The upper end of a fixed, hardened 2.0 mm pin must be held in a glass-filled nylon case, where it carries 190 N sideways when the servo stalls. Measured down from the floor of the seat, the pin's end is at 0.1 with a 0.3 lead-in, the nylon boss, no more than 8.8 across, ends at 2.1, and a steel pinion that turns on the pin comes up to 2.35 and needs 0.15 of end play. The part goes in from below, and 20,000 are made a year.

Straight in the nylon, the pin would press with 190 / (2.0 x 1.7) = 56 MPa, so the bush spreads its load. At 6.0 across it brings this down to about 19 MPa (190 / (6.0 x 1.7), lead-ins taken off) and still leaves 1.4 of boss round it.

The length is 2.35 less 0.15 of end play, so 2.2. It stands 0.1 proud of the boss, and the pinion runs against brass instead of nylon.

I turn it from C360 bar, which cuts cleanly and makes a good thrust face for steel. The bore is reamed to 2.0 for a push fit on the pin. A straight knurl outside bites into the seat. Edges are broken by 0.1 at both ends, so it can go in either way up.

The model, in build123d:

```python
"""Centre bush."""

from build123d import *

UP = (Align.CENTER, Align.CENTER, Align.MIN)
PIN_D = 2.0
EDGE = 0.1  # broken edges on gears and bushes
CENTRE_BUSH_D, CENTRE_BUSH_H = 6.0, 2.2  # it takes 190 N at stall
d = CENTRE_BUSH_D
height = CENTRE_BUSH_H

# the straight knurl that bites into its seat is drawn smooth
with BuildPart() as part:
    Cylinder(d / 2, height, align=UP)
    Cylinder(PIN_D / 2, height, align=UP, mode=Mode.SUBTRACT)
    chamfer(part.edges().filter_by(GeomType.CIRCLE), EDGE)

result = part.part
```
